Datum: the axis of a fixed wheel shaft, 16 mm in diameter, on a floor-cleaning robot.
- The part holds the shaft up in its slot and stops it turning.
- The shaft has one flat, facing down, 6.5 mm below the axis and 9.3 wide.
- The block above it is 30 mm thick along the shaft and 72 long. Its lower face is 5.5 below the axis, with M8 threads 24 each side of the shaft.
- Screws are tightened to 8 N m, which gives about 5 kN each.
- The motor's torque on the shaft reaches 16 N m, both ways.
- The floor is 82.5 below the axis, and steps of 10 mm pass under.
- Dirty water splashes it.
- Needed: 2,000 a year.

Two screws pull 10 kN in all on to a flat 9.3 mm wide. The flat can only roll if the torque beats 10 kN x 4.67 mm = 47 N m, and the motor gives 16, so a plain flat bar is enough.

Its thickness follows from bending. Each 5 kN acts 24 mm from the middle, and the flat spreads the load, which leaves 108 N m at the centre. A section 30 wide and 12 thick has 720 mm³: 150 MPa, against 235 for S235. At 10 mm it would be 217, too close.

So I saw 72 mm from 30 x 12 bright bar, drill two 9 mm holes at 48 mm in a jig, and zinc-plate it against the water. It hangs 1 mm below the block, so all the clamping force goes into the shaft.

The model, in CadQuery:

```python
"""Clamp bar. The origin is the middle of its upper face, which bears on the shaft's flat, 6.5 below the shaft's axis; x runs along the shaft and z points up."""

import cadquery as cq

CLEAR = {3: 3.4, 4: 4.5, 5: 5.5, 6: 6.6, 8: 9}  # ISO 273, medium
BRACKET_T = 30
BRACKET_W = 72
BRACKET_BOLTS = 48
CLAMP_T = 12


def make_clamp_bar():
    return (
        cq.Workplane("XY")
        .box(BRACKET_T, BRACKET_W, CLAMP_T, centered=(True, True, False))
        .translate((0, 0, -CLAMP_T))
        .faces(">Z")
        .workplane(origin=(0, 0, 0))
        .pushPoints([(0, -BRACKET_BOLTS / 2), (0, BRACKET_BOLTS / 2)])
        .hole(CLEAR[8])
    )


result = make_clamp_bar()
```
